Please design the pull for a scrap tray that lives under a cutting machine. The operator bends down, reaches in under the cladding with a gloved hand and draws the tray out, full of slag. That takes about 200 N.

The tray's end wall is 2 mm steel sheet, 420 wide, upright from 20 to 93 above the floor. Measured outward from that wall, a frame tube lies overhead from 46 to 146 with its underside 115 above the floor, and the cladding's outer face is at 188 with its lower edge 105 up. Nothing may stick out past the cladding, where feet would catch it.

There are four trays to a machine, so 1,200 pulls a year.

The hand comes in low from outside, so the grip should stand well off the wall. A strap bent to a U does that in one piece: 3 mm S235, laser-cut 25 wide, with four bends.

It reaches out 100, which puts the grip 88 inside the cladding's face. The opening is 140 wide and 97 deep, enough for a gloved hand. Two feet turn outward to 200 overall and lie flat on the tray's wall, where they are welded.

If the corners held no moment, 200 N in the middle of the grip would give 200 x 140 / 4 = 7000 N mm on 37.5 mm³, or 187 MPa. S235 yields at 235, and the bent corners help. The cut edges are tumbled before welding, because people grip them, and the strap is powder-coated with its tray.

The part in OpenSCAD (millimetres):

```openscad
// Tray handle. The outer face of the tray's wall is at x = 0, and the grip stands out toward -x.
// z is up from the strap's mid-height, which is welded 65 above the floor.

$fn = 96;

PLATE = 3;  // thickness of the strap
HANDLE = [100, 140, 25, 30];  // strap on the trays: depth, width, height and feet

deep = HANDLE[0];
wide = HANDLE[1];
high = HANDLE[2];
foot = HANDLE[3];
half = [[0, wide / 2 + foot], [0, wide / 2], [PLATE - deep, wide / 2]];

function unit(v) = v / norm(v);
function reversed(list) = [for (i = [len(list) - 1 : -1 : 0]) list[i]];

// The path moved to its left; its corners are square.
function beside(path, by) =
    let (
        last = len(path) - 1,
        normals = [for (i = [0 : last - 1])
            let (d = unit(path[i + 1] - path[i])) [-d.y, d.x]]
    )
    [for (i = [0 : last])
        path[i] + by * (i == 0 ? normals[0]
                      : i == last ? normals[last - 1]
                      : normals[i - 1] + normals[i])];

// The path with its square corners rounded, by one radius in left turns and another in right turns.
function rounded(path, left, right) =
    let (last = len(path) - 1, steps = $fn / 4)
    [
        path[0],
        for (k = [1 : last - 1])
            let (
                u = unit(path[k - 1] - path[k]),
                v = unit(path[k + 1] - path[k]),
                r = cross(-u, v) > 0 ? left : right,
                centre = path[k] + r * (u + v)
            )
            for (i = [0 : steps])
                let (a = 90 * i / steps)
                centre - r * (v * cos(a) + u * sin(a)),
        path[last]
    ];

// Bent sheet that lies to the left of the path. Bends have an inner radius of t.
module folded(path, height, t) {
    near = rounded(path, 2 * t, t);
    far = rounded(beside(path, t), t, 2 * t);
    linear_extrude(height = height, center = true)
        polygon(concat(near, reversed(far)));
}

folded(concat([for (p = half) [p.x, -p.y]], reversed(half)), high, PLATE);
```
